On the right arm of a display figure this white shell covers the outer half of the forearm and hides the elbow's fork. With the elbow axis and the forearm's centre line as datum, the fork's outer face is 28 mm out and has four M3 threads, 8 mm to either side, 22 and 42 mm down; a block with its face 15 mm out holds two 8 mm rods, 7 mm to either side, each with an M3 cross screw 117 mm down, and the rods run on out of the lower end. An inner half shell meets it on the centre plane from 34 mm down, and the upper arm's sleeve, 26 mm to its outside and with an opening 44 mm wide in the side of its lower end, ends 20 mm above the axis while the elbow bends 40 degrees. It bears only knocks, indoors, and six are made a year.

From its lower end, 195 mm below the elbow, to its top 21 mm above, the shell is too long for our resin vat. It is printed upright in PETG with a 3 mm wall, then filled and painted.

Below the elbow it is a full half shell. Higher up it narrows to a rounded tongue about 45 mm wide that covers the fork from outside. The tongue's inside is about 33 mm out in the middle, but only about 25 mm near its front edge. It passes clear of the sleeve as the arm bends because it rises less than 3 mm past the sleeve's end, and only within the opening there.

Four screws in deep wells hold it to the fork, and two longer ones go through the shell and the rod block into the rods, so they fix the rods as well. Seven self-tapping screws along the edges pull the inner half against it.

A 3 mm floor closes the lower end, with 8.6 mm clearance holes for the rods.

The model, in build123d:

```python
"""Outer forearm shell."""

import math
from collections import namedtuple
from functools import cache
from itertools import accumulate
from build123d import *

RIGHT, LEFT = -1, 1
SIDES = (RIGHT, LEFT)
X, Y, Z = Vector(1, 0, 0), Vector(0, 1, 0), Vector(0, 0, 1)
CUT = Mode.SUBTRACT
WALL = 3
SEAT_PLAY = 0.02
SERVO_D = 44
HORN_T = 3
HORN_Y = SERVO_D / 2 + HORN_T
FORK_T = 3
FORK_TAPS = (8, (-22, -42), -68)
FORK_OUT = HORN_Y + FORK_T
GAUNTLET_ROWS = [(-195, -42, 33, 35, 3), (-120, -43, 34, 37, 3), (-45, -43, 32, 37, 3), (-10, -38, 30, 37, 3), (26, -33, 29, 36, 3)]
GAUNTLET_OUTLINE = [(-60, -200), (60, -200), (60, -48), (25, -28, 15), (21, 21, 20), (-22, 21, 21), (-27, -22, 15), (-60, -34)]
ROD_D = 8
ROD_X = 7
ROD_PIN_Z = -117
Row = namedtuple("Row", "kind d length grip well seats nut scallop")
BUTTON = "Button screw"
SUNK = "Countersunk screw"
TAPPING = "Tapping screw"
DOWEL = "Dowel"
PITCH = {2.9: 1, 3: 0.5, 4: 0.7, 5: 0.8, 6: 1, 8: 1.25, 10: 1.5}
CLEARANCE = {2.9: 3.4, 3: 3.4, 4: 4.5, 5: 5.5, 6: 6.6, 8: 9, 10: 11}
COUNTERBORE = {2.9: 6.5, 3: 6.5, 4: 8, 5: 10, 6: 11}
PILOT_HOLE = 2.4
BOSS_R = 5.2
DEEP = 90


def row(kind, d, length, grip, way, points, well=0, both=False, nut=False, scallop=None):
    """Screws whose heads bear at the points and face that way; grip is what they clear before the thread; both repeats them across y = 0.
    scallop: beside a shell's wall, the direction in which boss and well run out through it."""
    seats = [(Vector(p), way) for p in points]
    seats += [(Vector(p.X, -p.Y, p.Z), Vector(w.X, -w.Y, w.Z)) for p, w in seats if both]
    return Row(kind, d, length, grip, well, [Location(Plane(p, x_dir=scallop and (math.copysign(scallop.X, p.X), math.copysign(scallop.Y, p.Y), scallop.Z), z_dir=w)) for p, w in seats], nut, bool(scallop))


GAUNTLET_SCREWS = row(BUTTON, 3, 8, 5, -Y, [(s * FORK_TAPS[0], -FORK_OUT - 5, z) for s in SIDES for z in FORK_TAPS[1]], DEEP)
EDGE_SCREWS = row(TAPPING, 2.9, 19, 10, -Y, [(x, -10, z) for x in (-36, 26.5) for z in (-62, -135, -183)] + [(-35.5, -10, -42)], DEEP, scallop=X)
ROD_SCREWS = row(BUTTON, 3, 25, 17, -Y, [(s * ROD_X, -21, ROD_PIN_Z) for s in SIDES], DEEP)


def side(y):
    """For sketches in x and z, extruded toward -y."""
    return Plane((0, y, 0), x_dir=X, z_dir=-Y)


def outline(points):
    """A closed outline through the points; a third number rounds that corner."""
    ends, edges = [], []
    for before, here, after in zip(points[-1:] + points, points, points[1:] + points[:1]):
        p = Vector(here[:2])
        a, b = (Vector(before[:2]) - p).normalized(), (Vector(after[:2]) - p).normalized()
        if len(here) == 2:
            ends.append((p, p))
            continue
        half = math.radians(a.get_angle(b)) / 2
        ends.append((p + a * here[2] / math.tan(half), p + b * here[2] / math.tan(half)))
        edges.append(Edge.make_three_point_arc(ends[-1][0], p + (a + b).normalized() * (here[2] / math.sin(half) - here[2]), ends[-1][1]))
    edges += [Edge.make_line(a[1], b[0]) for a, b in zip(ends, ends[1:] + ends[:1])]
    face = Face(Wire(edges))
    return face if face.normal_at().Z > 0 else -face


def through(points, reach=200):
    """A side view, drawn out through the whole width."""
    return Solid.extrude(side(reach) * outline(points), -Y * 2 * reach)


def slab(x=(-400, 400), y=(-400, 400), z=(-900, 900)):
    return Solid.make_box(*(max(v) - min(v) for v in (x, y, z)), Plane((min(x), min(y), min(z))))


def rod(d, start, end):
    way = Vector(end) - Vector(start)
    return Solid.make_cylinder(d / 2, way.length, Plane(start, z_dir=way))


def turned(points):
    """Revolves (radius, z) about z; a third number chamfers that corner."""
    corners = []
    for before, here, after in zip(points[-1:] + points, points, points[1:] + points[:1]):
        p = Vector(here[:2])
        corners += [p] if len(here) == 2 else [p + (Vector(q[:2]) - p).normalized() * here[2] for q in (before, after)]
    return Solid.revolve(side(0) * Face(Wire.make_polygon(corners)), 360, Axis.Z)


def tube(inner, outer, z0, z1):
    return turned([(inner, z0), (outer, z0), (outer, z1), (inner, z1)])


def section(z, x0, x1, half, n, relief=()):
    """A closed curve round z. n: 2 is an ellipse, 4 nearly square. relief raises or sinks its front."""
    count, points = (64 if len(relief) > 4 else 32 if relief else 20), []
    for k in range(count):
        t = 2 * math.pi * (k + 0.5) / count - math.pi
        t -= 0.7 * math.sin(t) * (len(relief) > 4)
        r = (abs(math.cos(t)) ** n + abs(math.sin(t)) ** n) ** (-1 / n)
        x, y = (x0 + x1) / 2 + (x1 - x0) / 2 * r * math.cos(t), half * r * math.sin(t)
        for at_y, at_z, wide, up, down, high in relief if math.cos(t) > 0 else ():
            x += high * math.exp(-(((abs(y) - at_y) / wide) ** 2) - ((z - at_z) / (up if z > at_z else down)) ** 2) * min(1, 3 * math.cos(t))
        points.append(Vector(x, y, z))
    return Wire([Edge.make_spline(points, periodic=True, parameters=list(range(count + 1)))])


def closing(end, depth, narrow):
    """Rows that close an end over depth; narrow is 1 for a dome and less for a barrel."""
    z, x0, x1, half, n = end
    mid = (x0 + x1) / 2
    return [(z + depth * (1 - math.sqrt(1 - f * f)), mid + (x0 - mid) * f, mid + (x1 - mid) * f, half * (1 - narrow * (1 - f)), n) for f in (0.15, 0.3, 0.5, 0.7, 0.85, 0.95, 1)]


def even(rows, step):
    """Rows at even steps, on curves that pass through the given ones and never overshoot them."""
    steps = [math.hypot(b[0] - a[0], max(abs(v - u) for u, v in zip(a[1:4], b[1:4]))) for a, b in zip(rows, rows[1:])]
    rates = [[(v - u) / h for u, v in zip(a, b)] for a, b, h in zip(rows, rows[1:], steps)]
    slopes = [rates[0], *([2 * p * q / (p + q) if p * q > 0 else 0 for p, q in zip(a, b)] for a, b in zip(rates, rates[1:])), rates[-1]]
    starts, count, out = [0, *accumulate(steps)], max(round(sum(steps) / step), 12), []
    for i in range(count + 1):
        s = i * starts[-1] / count
        k = max(k for k in range(len(steps)) if starts[k] <= s)
        t, h = (s - starts[k]) / steps[k], steps[k]
        out.append([(1 + 2 * t) * (1 - t) ** 2 * a + t * (1 - t) ** 2 * h * p + t * t * (3 - 2 * t) * b + t * t * (t - 1) * h * q for a, b, p, q in zip(rows[k], rows[k + 1], slopes[k], slopes[k + 1])])
    return out


def body(rows, wall=0, start=None, end=None, relief=(), step=18, past=1):
    """A smooth solid along z. start, end: (depth, narrow) closes that end. With wall: the room inside, which runs past an open end."""
    if wall:
        pairs = list(zip(rows[:1] + rows, rows[1:] + rows[-1:]))
        rows = [(r[0], *(r[i] + sign * wall * math.hypot(1, (b[i] - a[i]) / (b[0] - a[0])) for i, sign in ((1, 1), (2, -1), (3, -1))), r[4]) for r, (a, b) in zip(rows, pairs)]
    for way, how in ((1, start), (-1, end)):
        first, *rest = rows[::way]
        first = (first[0] + way * (wall if how else -past * bool(wall)), *first[1:])
        rows = ((closing(first, way * (how[0] - wall), how[1]) if how else [first]) + rest)[::way]
    return Solid.make_loft([section(*r, relief) for r in even(rows, step)])


def scallop(r, foot):
    """A round-nosed slot along z that is open toward +x."""
    return Solid.extrude(Pos(0, 0, foot) * Face(Wire([Edge.make_three_point_arc((0, r), (-r, 0), (0, -r)), *Wire.make_polygon([(0, -r), (20, -r), (20, r), (0, r)], close=False).edges()])), Z * (DEEP - foot))


def holes(*rows):
    """Cuts the rows' counterbores, clearance holes and threads from the piece in hand."""
    tools = []
    for r in rows:
        if r.kind == DOWEL:
            loose, top, floor = (r.d + SEAT_PLAY) / 2, r.well + 1, -r.length - 1
            tools += [turned([(0, top), (loose, top), (loose, -r.grip), (r.d / 2, -r.grip), (r.d / 2, floor), (0, floor - 0.3 * r.d)]).moved(seat) for seat in r.seats]
            continue
        clear, pitch, tip = CLEARANCE[r.d] / 2, PITCH[r.d], -r.length - 2 * PITCH[r.d]
        if r.kind == SUNK:
            steps = [(1.12 * r.d + 0.8, 0.8), (clear, clear - 1.12 * r.d)]
        else:
            steps = [(COUNTERBORE[r.d] / 2, r.well), (COUNTERBORE[r.d] / 2, 0), (clear, 0)] if r.well and not r.scallop else [(clear, 0.5)]
        steps.append((clear, -r.grip))
        if r.kind == TAPPING:
            steps += [(PILOT_HOLE / 2, -r.grip), (PILOT_HOLE / 2, tip)]
        elif not r.nut:
            steps += [(r.d / 2, -r.grip), (r.d / 2, tip), ((r.d - pitch) / 2, tip), ((r.d - pitch) / 2, tip - 2 * pitch)]
        tool = turned([(0, steps[0][1]), *steps, (0, steps[-1][1])])
        tool = tool.moved(Rot(0, 0, 37)) + scallop(COUNTERBORE[r.d] / 2, 0) if r.scallop else tool.moved(Rot(0, 0, 37))
        tools += [tool.moved(seat) for seat in r.seats]
    add(tools, mode=CUT)


def bosses(screws, depth=None):
    """Pillars round a row's screws, from the face that they bear on out through a shell's wall."""
    foot = -(depth or screws.grip)
    boss = scallop(BOSS_R, foot) if screws.scallop else tube(0, BOSS_R, foot, DEEP).moved(Rot(0, 0, 53))
    return [boss.moved(seat) for seat in screws.seats]


@cache
def gauntlet_shell():
    floor = GAUNTLET_ROWS[0][0]
    with BuildPart() as room:
        add(body(GAUNTLET_ROWS, WALL))
        add(slab(z=(floor - 5, floor + WALL)).cut(*[rod(ROD_D + 0.6, (s * ROD_X, 0, floor - 10), (s * ROD_X, 0, floor + 10)) for s in SIDES]), mode=CUT)
        add(bosses(GAUNTLET_SCREWS) + bosses(EDGE_SCREWS, DEEP) + bosses(ROD_SCREWS, 6), mode=CUT)
    with BuildPart() as part:
        add(body(GAUNTLET_ROWS))
        add(room.part, mode=CUT)
        holes(GAUNTLET_SCREWS, EDGE_SCREWS, ROD_SCREWS._replace(nut=True, grip=8))
    return part.part


with BuildPart() as part:
    add(gauntlet_shell())
    add(through(GAUNTLET_OUTLINE, 30).moved(Pos(0, -30, 0)), mode=Mode.INTERSECT)

result = part.part
```
